An upright rail of a gantry has to stand square on a horizontal base plate. This piece joins the two, with a gusset behind it.

Measure height from the base plate's top and y from the centreline. The rail's flat back is 45 mm wide and starts at height 50. It has slots at y ±16 for M4 nuts. On its centreline are a 4.02 mm hole at height 70 and a slot of the same width at 180, both 7 mm deep, for 4 x 16 mm dowels.

The gusset is 10 mm thick, centred, and has M4 threads in its edge at heights 35 and 155. Two M4 screws come up through the base plate at y ±14, 5.5 mm behind the rail's back.

The rail brings about 80 N down and, when the gantry brakes, up to 15 N m of forward tilt. Dry rooms; 200 a year.

The rail must lie flat and be held over a good length. I mill a plate of 208 x 45 x 10 mm from 6061-T6, which backs 158 mm of the rail.

The dowels set its height and squareness. They are pressed into 3.98 mm holes and stand 6 mm out, short of the rail's 7 mm holes. With 110 mm between them, 0.02 mm of play grows to less than 0.1 mm over a rail of 455 mm.

Eight M4 screws in four rows then clamp the rail. Their heads are let in 3.5 mm from behind, beside the gusset, and leave 6.5 mm of plate under them.

The gusset's two screws go in from the rail's side, so they are countersunk flush and the rail still lies flat. In the foot, two M4 threads 9 mm deep sit 4.5 mm from the rear face, near the middle of the thickness.

The model, in OpenSCAD:

```openscad
// Backing plate. x up from the base plate, z from the gusset toward the upright.

$fn = 96;

// M4 screws
M = 4;
PITCH = 0.7;
CORE = 3.3;
CLEAR = 4.5;
RUN_OUT = 2.5; // pitches of drilled hole under a blind thread
SUNK_HEAD = 8.96; // ISO 10642: head diameter
COUNTERBORE = 8;

RAIL_W = 45;
SLOT_Y = 16;
PLATE_R = 4;
BACKING_H = 208;
BACKING_T = 10;
BACKING_SCREWS = [63, 97, 166, 200];
BACKING_FOOT_X = 5.5; // its two screws from below
BACKING_FOOT_Y = 14;
GUSSET_BACK_SCREWS = [35, 155];
EDGE_THREAD = 9;
NUT_GRIP = 6.5; // under the head of each screw into a slot nut
DOWEL_SEAT_D = 3.98; // in the plates, reamed undersize for the press fit
BACKING_DOWELS = [70, 180];
SIDES = [-1, 1];

eps = 0.01;

// Cutters go down from z = 0.
module hole(d, depth) {
    translate([0, 0, -depth])
        cylinder(d = d, h = depth + eps);
}

module tapped(depth) {
    hole(M, depth);
    hole(CORE, depth + RUN_OUT * PITCH);
}

module countersink() {
    depth = (SUNK_HEAD - M) / 2;
    translate([0, 0, -depth])
        cylinder(r1 = M / 2, r2 = SUNK_HEAD / 2 + eps, h = depth + eps);
}

module outline() {
    hull() {
        translate([0, -RAIL_W / 2])
            square([BACKING_H - PLATE_R, RAIL_W]);
        for (s = SIDES)
            translate([BACKING_H - PLATE_R, s * (RAIL_W / 2 - PLATE_R)])
                circle(r = PLATE_R);
    }
}

difference() {
    linear_extrude(height = BACKING_T)
        outline();

    // slot nut screws, heads sunk into the underside
    for (x = BACKING_SCREWS, s = SIDES)
        translate([x, s * SLOT_Y, 0])
            rotate([180, 0, 0]) {
                hole(CLEAR, BACKING_T + eps);
                hole(COUNTERBORE, BACKING_T - NUT_GRIP);
            }

    // gusset screws
    for (x = GUSSET_BACK_SCREWS)
        translate([x, 0, BACKING_T]) {
            hole(CLEAR, BACKING_T + eps);
            countersink();
        }

    // threads in the foot edge
    for (s = SIDES)
        translate([0, s * BACKING_FOOT_Y, BACKING_T - BACKING_FOOT_X])
            rotate([0, -90, 0])
                tapped(EDGE_THREAD);

    // dowel seats
    for (x = BACKING_DOWELS)
        translate([x, 0, BACKING_T])
            hole(DOWEL_SEAT_D, BACKING_T + eps);
}
```
